A small lever stops an adjusting ring from turning until a button is pressed. Lengths run along the lever from its pivot; "in" and "out" are measured from the pivot's line, toward and away from the ring's axis.

- Slot: 6.2 mm wide, floor 3.45 mm in, up to 21.6 mm along.
- Pins: 3 mm, one as the pivot, one at 12 mm that can limit the swing.
- Button: 4 mm stem, pressing anywhere from 9.9 to 17.9 mm along, until its end is 3.45 mm out.
- Spring: 3.2 mm in diameter at 17.5 mm, standing on the floor. It needs 5.5 mm of length when pressed and gives about 6 N.
- Ring: bore 38 mm in diameter, 0.25 mm out at the lever's middle; notches 6.3 mm wide. Its near end lies between 21.6 and 29.6 mm, and the notches reach 13 mm beyond it.
- Engage by at least 1.5 mm; clear the bore when pressed.
- Hand loads only, in oil. 1,500 a year.

A finger moves this lever and only a hand can load it, but the tooth drops into hardened notches for years. O1, milled from flat bar, hardened and tumbled, suits that.

The lever is 6 mm wide. Up to 21 mm along it is 6.9 mm deep, so when pressed it lies flat on the floor with its back exactly where the button ends. The pad covers the stem at every setting.

Beyond the pad a tooth 3.1 mm deep runs on to 34 mm. Pressed, its outer face lies 0.35 mm in, which clears the ring by 0.6 mm at the middle and, as the bore is round, by about 0.35 mm at the tooth's edges. Released, the lever swings 4.5 degrees, and the tooth enters the notch by about 2 mm at its tip. With the ring at its farthest it still enters by 1.7 mm at the ring's end.

A 4.2 mm hole round the second pin ends the swing, so the notch need not. The spring sits in a 3.8 mm hole, 5.5 mm deep. A 1 mm radius eases the corner where the tooth begins.

The part in OpenSCAD (millimetres):

```openscad
// Lock pawl.

$fn = 96;

PAWL_W = 6;
PAWL_DEEP = 6.9;
PAWL_TOOTH = 3.1;
PAWL_ROOT_R = 1;
PAWL_PLAY = 0.2;
PAWL_SWING = 4.5;
// from the pivot; a second pin stops it on its way out
PAWL_PAD_L = 21;
PAWL_L = 34;
PAWL_STOP = 12;
PAWL_STOP_D = 4.2;
LOCK_SPRING_AT = 17.5;
LOCK_SPRING_HOLE = 3.8;
LOCK_SPRING_DEEP = 5.5;
PIN_D = 3;
PAWL_STOP_Y = PAWL_STOP * tan(PAWL_SWING) - (PAWL_STOP_D - PIN_D) / 2;

back = PAWL_DEEP / 2;
face = PAWL_DEEP / 2 - PAWL_TOOTH;
eps = 0.01;

module profile() {
    difference() {
        union() {
            // round the root of the tooth
            offset(r = -PAWL_ROOT_R) offset(delta = PAWL_ROOT_R)
                polygon([
                    [back, 0], [-back, 0], [-back, -PAWL_PAD_L],
                    [face, -PAWL_PAD_L], [face, -PAWL_L], [back, -PAWL_L]
                ]);
            circle(back);
        }
        circle((PIN_D + PAWL_PLAY) / 2);
        translate([PAWL_STOP_Y, -PAWL_STOP])
            circle(PAWL_STOP_D / 2);
    }
}

module pawl() {
    difference() {
        rotate([90, 0, 90])
            linear_extrude(PAWL_W, center = true)
                profile();
        // blind hole for the spring
        translate([0, back + eps, -LOCK_SPRING_AT])
            rotate([90, 0, 0])
                cylinder(h = LOCK_SPRING_DEEP + eps, r = LOCK_SPRING_HOLE / 2);
    }
}

pawl();
```
